In a small servo this wheel takes the drive from a fast pinion and hands it to a slower one pressed into its middle. Heights count from that slower pinion's shoulder, upward.

- Driving pinion: 9 teeth, module 0.4, profile shift +0.45, axis 9.0 mm away, teeth from -0.3 to 2.6. The wheel turns four times slower.
- Pinion to be carried: its stub is 6.025 mm across and 2.6 mm long. It is toothed, so it touches only on 12 narrow lands. It enters from below and must never slip.
- Torque: 1.48 N m at stall, several times an hour.
- Room: radius 7.6 mm, from -0.3 to a fixed bush face at 2.65.
- Greased; 2,000 a year.

Four to one on nine teeth gives 36, and 0.4 x 45 / 2 is the 9.0 mm centre distance. The driving pinion is shifted by +0.45, so the wheel takes -0.45 and the distance stays exact. The tip circle is then 14.84 mm, 0.18 mm inside the room all round.

At stall the teeth carry 1.48 / 0.0072 = 206 N. On module 0.4 that is a heavy load for the flanks, so the wheel is 16MnCr5, turned from bar, hobbed and case-hardened. It is 2.6 mm thick, the full length of the stub, which gives the teeth all the face there is.

The bore is ground to 6.0 mm after hardening, for a press of 0.025 mm. Between bore and tooth roots 3.5 mm of steel remains to hold that press. A 0.2 mm chamfer at one end leads the stub in. The faces stay plain, with no web or holes, so the blank is a simple turned disc.

CAD program (CadQuery, mm):

```python
"""Third wheel, drawn upside down: z = 0 is its top face, and the shoulder of the pinion it carries lies at z = 2.6."""

import math
import cadquery as cq

SMALL_LEAD_IN = 0.2
WHEEL_3 = (0.4, 36, -0.45)  # module, teeth, shift
PRESSURE_ANGLE, BACKLASH = 20, 0.012  # off each gear's teeth; with the play of the axles the output has about 0.6 degrees
WHEEL_3_T = 2.6
WHEEL_3_BORE = 6


def section(points):
    """A half section in the XZ plane, from (diameter, z) corners."""
    return cq.Workplane("XZ").polyline([(d / 2, z) for d, z in points]).close()


def tip_d(gear):
    module, teeth, shift = gear
    return module * (teeth + 2 + 2 * shift)


def tooth_gaps(gear, thickness):
    """The gaps of an involute gear that has a tooth on +X."""
    module, teeth, shift = gear
    alpha = math.radians(PRESSURE_ANGLE)
    pitch_r = module * teeth / 2
    base_r, root_r, out_r = pitch_r * math.cos(alpha), pitch_r + module * (shift - 1.25), tip_d(gear) / 2 + module / 20
    tooth = module * (math.pi / 2 + 2 * shift * math.tan(alpha)) - BACKLASH

    def flank(r, side):
        roll = math.acos(min(base_r / r, 1))
        half_gap = math.pi / teeth - tooth / (2 * pitch_r) - (math.tan(alpha) - alpha) + (math.tan(roll) - roll)
        return r * math.cos(half_gap), side * r * math.sin(half_gap)

    foot_r = root_r + 0.2 * module
    radii = [foot_r + (out_r - foot_r) * k / 5 for k in range(6)]
    gap = (
        cq.Workplane("XY")
        .moveTo(*flank(radii[0], -1))
        .spline([flank(r, -1) for r in radii[1:]], includeCurrent=True)
        .threePointArc((out_r + module / 20, 0), flank(radii[-1], 1))
        .spline([flank(r, 1) for r in radii[-2::-1]], includeCurrent=True)
        .threePointArc((root_r, 0), flank(radii[0], -1))
        .close()
        .extrude(thickness)
        .val()
    )
    return cq.Workplane("XY").polarArray(0, 180 / teeth, 360, teeth).eachpoint(lambda loc: gap.moved(loc))


def flat_blank(gear, bore, thickness):
    """The pinion enters from +Z."""
    lead = SMALL_LEAD_IN
    return [(bore, 0), (tip_d(gear), 0), (tip_d(gear), thickness), (bore + 2 * lead, thickness), (bore, thickness - lead)]


blank = flat_blank(WHEEL_3, WHEEL_3_BORE, WHEEL_3_T)

result = (
    section(blank)
    .revolve(360, (0, 0, 0), (0, 1, 0))
    .cut(tooth_gaps(WHEEL_3, WHEEL_3_T))
)
```
